First segment of a robotic thumb, carrying the motor that bends it. Datum: base pivot (along x); z along the thumb, y to its back; mm.
- Pivot: 3.99 shaft, fixed here, through a neck 8.4 wide. The neck's toothed sector has radius 9.05, 7.7 at the pitch line.
- Stop pin, 2 mm, at (y,z) (-0.6,6.4).
- Worm parallel to z at y 12.05: 9.2 across, z -3.7 to 4.7; then an 8x3.5 thrust bearing and 4x1.9 bush below, a 9x4 bearing and M10x0.5 plug above.
- Motor face z 11.5, M1.6 at x ±6.4, y 7.55. Its 12 mm gearhead lies on the worm's axis, to z 38. Its 10 mm can lies at y 0.75, z 14 to 38, with a gear case to z 42.
- Next joint at (3,46.5): bushes 4x1.9, inside cheeks 12.6 apart. Link pin, 2 mm, at (-3.2,47).
- Covers: M1.6 at (11.5,1), faces x ±6.9.
- 2.8 N m at the pivot, 3.6 at the motor's current limit; 600 a year.

The bending moment puts up to 3.6 N m / 7.7 mm = 470 N on the worm, so its seats must be stiff and in line. I mill the chassis from 7075 and cut the bush seat, bearing seats and plug thread in one set-up.

The body is 12.4 mm wide, which leaves 0.1 mm at each of the next segment's cheeks. Round the base pivot, two ears 1.9 mm thick take the neck and sector between them. The shaft's holes are 3.97 mm, 0.02 mm tight.

The motor can lies in a trough 10.4 mm wide, with side walls of 1 mm and a floor of 1.55 mm. The walls stop at y 3, below the gearhead, which may therefore be wider than the trough. The trough runs from z 13.2 to 42.6 and takes the gear case too.

A round tower, open toward the sector, holds the worm's lower end. Cross bosses bring the cover screws out to x ±6.9.

CAD program (build123d, mm):

```python
"""Thumb chassis."""

import math
from functools import cache
from types import SimpleNamespace as Sizes
from build123d import *

PIN_TIGHT = 2
PIVOT_BUSH = (4, 1.9)
MODULE = 0.7
WORM_R = 4
SECTOR_TEETH = 22
WHEEL_TEETH = 58
SHIFTS = {SECTOR_TEETH: 0.5, WHEEL_TEETH: 0}
WORM_OFFSET, WHEEL_OFFSET = (WORM_R + MODULE * (teeth / 2 + shift) for teeth, shift in SHIFTS.items())
WORM_ENDS = (-4.7, 3.7)
WORM_ROOM = 9.5
TOWER_R = 5.9
THRUSTS = {"F3-8M": (3, 8, 3.5), "F4-9M": (4, 9, 4)}
TOP_THRUST, LOW_THRUST = THRUSTS.values()
PLUG = (10, 2.8)
THREAD_RUN = 0.8
SECTOR_ROOM = 9.8
MOTOR_SCREWS = [(-4.4, -6.3), (4.4, -6.3)]
FOLDED_SCREWS = [(-6.4, -4.5), (6.4, -4.5)]
BEND_STOP = (-0.6, 6.4)
THUMB = Sizes(half=8.3, ear=(4.3, 6), leans=(28, 25, 16), joint=(3, 46.5), end=(-2.5, 35), travel=27.9, speed=42.78,
              anchor=(-6, -3.3), crank=(4, -3), tip_anchor=(-6.2, 0.5), tip_crank=(6, -2), tail=3.6, nose=2.3, roof=3.7, lane=(-2.3, 3.8), lead=7.5,
              middle=(-8.3, 8.3, 6, 7),
              tip=[(-7, 8.3, -4.6, 11), (5, 8.3, -4.4, 11.3), (10, 8, -3.6, 11.4), (14.5, 7.4, -1.8, 11.4), (18, 6.4, 0.6, 11.3), (20.6, 4.9, 3.2, 11.1), (22.2, 3, 5.9, 10.5), (22.8, 1.2, 7.6, 9.5)],
              seat=[(-6, 4.2), (0.6, 6.9), (8.6, 25)])
CHASSIS_HALF = 6.2
SHELL_SCREW = (11.5, 1)
SHELL_SCREWS = [((0, 0), CHASSIS_HALF, 1.5, 4), (SHELL_SCREW, 6.9, 1, 3)]  # place, face of the chassis, wall under the head, length
BASE_SHAFT_TIGHT = 3.97
CHASSIS_FRONT, TROUGH = -6, (5.2, -4.45, 13.2, 42.6)  # the bend motor's trough: half-width, floor and ends


def turned(point, angle, about=(0, 0)):
    c, s = math.cos(math.radians(angle)), math.sin(math.radians(angle))
    return about[0] + point[0] * c - point[1] * s, about[1] + point[0] * s + point[1] * c


def polar(radius, angle, about=(0, 0)):
    return turned((radius, 0), angle, about)


def outline(*corners):
    """A face through corners (u, v), or (u, v, radius) where they are rounded."""
    points, stops, edges = [Vector(*c[:2]) for c in corners], [], []
    for k, corner in enumerate(corners):
        here = points[k]
        if len(corner) == 2:
            stops.append((here,))
            continue
        back, on = (points[k - 1] - here).normalized(), (points[(k + 1) % len(points)] - here).normalized()
        half, radius = math.radians(back.get_angle(on)) / 2, corner[2]
        reach = radius / math.tan(half)
        stops.append((here + back * reach, here + (back + on).normalized() * (radius / math.sin(half) - radius), here + on * reach))
    for stop, following in zip(stops, stops[1:] + stops[:1]):
        edges += [Edge.make_three_point_arc(*stop)] if len(stop) == 3 else []
        if (following[0] - stop[-1]).length > 1e-6:
            edges.append(Edge.make_line(stop[-1], following[0]))
    return Face(Wire(edges))


def rect(u0, u1, v0, v1, radius=0):
    return outline(*[(u, v, radius)[:3 if radius else 2] for u, v in ((u0, v0), (u1, v0), (u1, v1), (u0, v1))])


def disc(at, radius):
    return Face(Wire.make_circle(radius, Plane((*at, 0))))


def lobe(a, ra, b, rb):
    """Two circles and their common tangents."""
    way = math.degrees(math.atan2(b[1] - a[1], b[0] - a[0]))
    side = math.degrees(math.acos((ra - rb) / math.dist(a, b)))
    p, q, r, s = polar(ra, way + side, a), polar(ra, way - side, a), polar(rb, way - side, b), polar(rb, way + side, b)
    return Face(Wire([Edge.make_three_point_arc(p, polar(ra, way + 180, a), q), Edge.make_line(q, r), Edge.make_three_point_arc(r, polar(rb, way, b), s), Edge.make_line(s, p)]))


def along(axis, face, a=-99, b=99):
    """A sketch extruded from a to b. Its (u, v) are (y, z) along x, (x, z) along y and (x, y) along z."""
    a, b = sorted((a, b))
    plane = {"x": Plane.YZ.offset(a), "y": Plane.XZ.offset(-b), "z": Plane.XY.offset(a)}[axis]
    return Solid.extrude(plane * face, plane.z_dir * (b - a))


def rod(axis, at, d, a=-99, b=99):
    return along(axis, disc(at, d / 2), a, b)


def spun(*corners):
    """A profile of (radius, z) revolved about z."""
    return Solid.revolve(Plane.XZ * outline(*corners), 360, Axis.Z)


def join(*solids):
    add(list(solids))


def cut(*solids):
    add(list(solids), mode=Mode.SUBTRACT)


def keep(solid):
    add(solid, mode=Mode.INTERSECT)


def worm_stack(more=0):
    """Heights along a worm, counted toward its bush and so against the chassis's z: the ends of its thread, the backs of its thrust bearings, the housing's top and the motor's seat."""
    low, high = WORM_ENDS[0] - more, WORM_ENDS[1] + more
    floor, roof = low - LOW_THRUST[2], high + TOP_THRUST[2]
    return Sizes(low=low, high=high, floor=floor, roof=roof, top=roof + PIVOT_BUSH[1], seat=floor - PLUG[1])


def worm_bore(more=0, screws=MOTOR_SCREWS):
    """The top bush's seat, room for worm and thrust bearings, the plug's M10 x 0.5 thread and the motor's two M1.6."""
    s, bush, top, room, thread = worm_stack(more), PIVOT_BUSH[0] / 2, TOP_THRUST[1] / 2 + 0.1, WORM_ROOM / 2, PLUG[0] / 2
    bore = spun((0, s.top + 1), (bush, s.top + 1), (bush, s.roof), (top, s.roof), (top, s.high + 0.1), (room, s.high + 0.1),
                (room, s.floor + THREAD_RUN), (thread, s.floor + THREAD_RUN), (thread, s.seat), (0, s.seat))
    return [bore, *[rod("z", at, 1.6, s.seat, s.seat + 4) for at in screws]]


def worm_tower(foot):
    s, neck = worm_stack(), TOP_THRUST[1] / 2 + 1.1
    return spun((0, foot), (TOWER_R, foot), (TOWER_R, s.high + 1.2), (neck, s.high + 1.2), (neck, s.top, 1.9), (0, s.top))


def sector_dish(half, corner):
    return Plane((0, 0, 0), x_dir=(0, -1, 0), z_dir=(1, 0, 0)) * spun((0, -half), (SECTOR_ROOM, -half, corner), (SECTOR_ROOM, half, corner), (0, half))


def sector_room(half, low):
    """Between two ears; rounded on the worm's side, where only a ball mill reaches."""
    return sector_dish(half, 2.1), along("x", rect(-12, 0, low, SECTOR_ROOM), -half, half)


@cache
def make_thumb_chassis():
    t, seat, at_worm = THUMB, -worm_stack().seat, Pos(Y=WORM_OFFSET) * Rot(Y=180)
    anchor, back, boss = turned(t.tip_anchor, 0, t.joint), WORM_OFFSET + 6, SHELL_SCREWS[1][1]
    half, floor, first, last = TROUGH
    with BuildPart() as chassis:
        side = outline((-3.4, 0), (3, -2.2), (6.2, -3.2), (back, -3.2), (back, seat), (3, seat), (3, 40), (4.6, 46), (-3.4, 46), (CHASSIS_FRONT, last + 0.8),
                       (CHASSIS_FRONT, SECTOR_ROOM + 0.5), (-3.4, 6, 3))
        join(*[along("x", face, -CHASSIS_HALF, CHASSIS_HALF) for face in (side, disc((0, 0), 3.8), lobe(t.joint, 3.3, anchor, 2.3))])
        keep(along("z", outline((-CHASSIS_HALF, -9), (CHASSIS_HALF, -9), (CHASSIS_HALF, back, 6), (-CHASSIS_HALF, back, 6))))
        join(at_worm * worm_tower(0), rod("x", SHELL_SCREW, 4.4, -boss, boss), at_worm * along("z", lobe(FOLDED_SCREWS[0], 1.7, FOLDED_SCREWS[1], 1.7), -seat, 5 - seat))
        cut(*sector_room(t.ear[0], -9))
        cut(along("y", rect(-half, half, first, last, 1.6), floor, back), along("y", rect(-t.ear[0], t.ear[0], 36, 60), floor, back))
        cut(along("y", rect(-t.ear[0], t.ear[0], last + 0.8, 60, 1.6)), *[at_worm * hole for hole in worm_bore(screws=FOLDED_SCREWS)])
        cut(rod("x", (0, 0), BASE_SHAFT_TIGHT), rod("x", t.joint, PIVOT_BUSH[0]), rod("x", anchor, PIN_TIGHT), rod("x", BEND_STOP, PIN_TIGHT), rod("x", SHELL_SCREW, 1.6))
    return chassis.part


result = make_thumb_chassis()
```
